We need the first segment of a robot hand's longest finger, the one next to the palm. A servo rod swings it 90° about the knuckle, with up to 300 N.

All pins are 2 mm dowels along x. Positions are (toward the back, toward the tip) in mm, from the segment's centre line at knuckle height:

- knuckle (-3.5, 0), round an 8 mm tongue
- rod end, 8 mm wide: (6.6, -6.5)
- middle joint (0, 47), round an 8 mm tongue that folds 91° toward the palm
- fixed pin of the next coupler (2.4, 50.8)
- spring pin (2.9, 41)

A coupler 3 mm thick and 2.5 mm wide runs inside. It lies from (-1.2, 5.1) to (-4.4, 50.2) when straight and moves to (1.6, -2.3) and (-3.2, 42.6) when closed. A 4 mm spring lies beside it. The next segment's back begins at 53.2. Neighbouring fingers are 19.2 mm away. 200 a year, used indoors.

Five pins have to stay in line while a coupler and a spring move between them. A closed tube, 15 mm square, does this and keeps fingers of the next pitch 4.2 mm away. At 200 a year I mill it from 7075 bar and ream the pin holes in the same part.

The tunnel is 6.4 mm wide and leaves front and back walls of 1.2 mm. Both ends open into forks 8.2 mm wide, with cheeks of 3.4 mm. The 14 mm crank pin sits only 2.4 mm deep in one of them, where peak thrust presses with 150 / (2.4 × 2) = 31 MPa.

The back edges are rounded to 5 mm, but not at the crank. There the pin sits 6.6 mm behind the centre line, where the rounding would cut into the hole's mouth, so the edges stay square.

The palm wall stops 7.6 mm short of the middle joint to let the next segment fold. The back wall runs on to 52.9 mm and closes the seam to 0.3 mm.

The model, in CadQuery:

```python
"""Long first segment."""

import math
import cadquery as cq


def polar(radius, angle, about=(0, 0)):
    return about[0] + radius * math.cos(math.radians(angle)), about[1] + radius * math.sin(math.radians(angle))


def up(point, length):
    return point[0], point[1] + length


PIN_SEAT = 2
LEAD_IN = 0.3
SIDE_PLAY = 0.1
LENGTHS = {"Short": (39, 20, 22), "Medium": (42, 22, 24), "Long": (47, 24, 24)}  # first, middle and end segment
FIRST_W, FIRST_T = 15, 15
PALM_EDGE_R, BACK_EDGE_R = 3, 5
TUBE_WALL, TUNNEL_W = 1.2, 6.4
TONGUE_W, CHEEK_R, BOSS_R = 8, 3.6, 2.1
FORK_W = TONGUE_W + 2 * SIDE_PLAY
FORK_R = 2.1
RELIEF, RELIEF_R = 7.6, 3  # the palm wall ends this far below a joint
BACK_SEAM = 5.9
KNUCKLE = (-3.5, 0)
KNUCKLE_R, KNUCKLE_RELIEF_Z, PALM_WALL_START, BACK_WALL_START = 3.3, 5.5, 9, -3.7
CRANK, CRANK_EAR_R, CRANK_RUN_OUT = polar(12, -33, KNUCKLE), 2.5, 1.5  # the back edges are square below the run-out
MIDDLE_STAY = polar(4.5, 58)  # second coupler's pin in the first segment, from the middle joint
SPRING_PIN = (2.9, -6)


def belt(plane, *wheels):
    """The outline of a belt laid anticlockwise round wheels (x, y, r): r > 0 is a round, r < 0 a hollow, r = 0 a corner."""
    spans = []
    for (xa, ya, ra), (xb, yb, rb) in zip(wheels, wheels[1:] + wheels[:1]):
        way = math.degrees(math.atan2(yb - ya, xb - xa) + math.asin((ra - rb) / math.hypot(xb - xa, yb - ya)))
        spans.append((polar(ra, way - 90, (xa, ya)), polar(rb, way - 90, (xb, yb)), way))
    outline = cq.Workplane(plane).moveTo(*spans[-1][1])
    for (x, y, r), (_, _, way_in), (leaves, goes_to, way_out) in zip(wheels, spans[-1:] + spans, spans):
        if r:
            turn = (way_out - way_in) % 360 if r > 0 else -((way_in - way_out) % 360)
            outline = outline.threePointArc(polar(r, way_in + turn / 2 - 90, (x, y)), leaves)
        outline = outline.lineTo(*goes_to)
    return outline.close()


def fork(z, height):
    """The gap between two cheeks: open to the palm side, closed by the back wall."""
    return (
        cq.Workplane("XY", origin=(0, -FIRST_T, z))
        .box(FORK_W, 1.5 * FIRST_T - TUBE_WALL, height, centered=(True, False, False))
        .edges("|Z and >Y").fillet(FORK_R)
    )


def cheek_end(length):
    """Round the joint at this length, and down the palm side past the room that the next segment folds into."""
    return (0, length, CHEEK_R), (-CHEEK_R - RELIEF_R, length - RELIEF + RELIEF_R, -RELIEF_R), (-FIRST_T, length - RELIEF, 0)


def square_edges(radius, run_out):
    """The foot of a first segment, whose back edges are square up to where the rounding cutter runs out."""
    half, pilot = FIRST_W / 2, 0.5
    foot = (
        cq.Workplane("XY", origin=(0, -FIRST_T / 2, -12))
        .box(FIRST_W, 1.5 * FIRST_T, run_out + 12, centered=(True, False, False))
        .edges("|Z and <Y").fillet(PALM_EDGE_R)
    )
    cutter = (
        cq.Workplane("XZ", origin=(0, FIRST_T / 2 + pilot, run_out))
        .moveTo(half - radius, 0)
        .lineTo(half, 0)
        .lineTo(half, -radius - pilot)
        .threePointArc(polar(radius, 45, (half - radius, -radius - pilot)), (half - radius, -pilot))
        .close()
        .revolve(360, (0, 0), (1, 0))
    )
    return foot.cut(cutter).cut(cutter.mirror("YZ"))


length = LENGTHS["Long"][0]
back = FIRST_T / 2 + 1

top = (
    (FIRST_T / 2, CRANK_RUN_OUT - 1, 0),
    (FIRST_T / 2, CRANK_RUN_OUT + 1, 0),
    (back, CRANK_RUN_OUT + 1, 0),
    (back, length + BACK_SEAM, 0),
    (*up(MIDDLE_STAY, length), BOSS_R),
)
knuckle = (
    (-FIRST_T / 2 - 1, PALM_WALL_START, 0),
    (KNUCKLE[0] - KNUCKLE_R - RELIEF_R, KNUCKLE_RELIEF_Z, -RELIEF_R),
    (*KNUCKLE, KNUCKLE_R),
)
outline = belt("YZ", (*CRANK, CRANK_EAR_R), *top, *cheek_end(length), (-FIRST_T, PALM_WALL_START, 0), *knuckle)

tube = (
    cq.Workplane("XY", origin=(0, 0, CRANK_RUN_OUT))
    .rect(FIRST_W, FIRST_T)
    .extrude(length + 12)
    .edges("|Z and <Y").fillet(PALM_EDGE_R)
    .edges("|Z and >Y").fillet(BACK_EDGE_R)
)
back_gap = cq.Workplane("XY", origin=(0, 0, BACK_WALL_START)).rect(FORK_W, 2 * FIRST_T).extrude(-10)
tunnel = cq.Workplane("XY").slot2D(FIRST_T - 2 * TUBE_WALL, TUNNEL_W, 90).extrude(length)

segment = (
    square_edges(BACK_EDGE_R, CRANK_RUN_OUT)
    .union(tube)
    .intersect(outline.extrude(FIRST_W, both=True))
    .cut(back_gap)
    .cut(fork(PALM_WALL_START - 20, 20))
    .cut(fork(length - RELIEF, 20))
    .cut(tunnel)
)

# reamed pin holes along x, with a lead-in at their mouths
pins = [KNUCKLE, (0, length), up(MIDDLE_STAY, length)]
mouth = PIN_SEAT + 2 * LEAD_IN
right = cq.Workplane("YZ", origin=(FIRST_W / 2, 0, 0))
left = cq.Workplane("ZY", origin=(-FIRST_W / 2, 0, 0))
segment = (
    segment
    .copyWorkplane(right)
    .pushPoints(pins)
    .cskHole(PIN_SEAT, mouth, 90, depth=FIRST_W / 2)
    .copyWorkplane(left)
    .pushPoints([(z, y) for y, z in pins])
    .cskHole(PIN_SEAT, mouth, 90, depth=FIRST_W / 2)
    .copyWorkplane(right)
    .pushPoints([CRANK, up(SPRING_PIN, length)])
    .cskHole(PIN_SEAT, mouth, 90)
)

result = segment
```
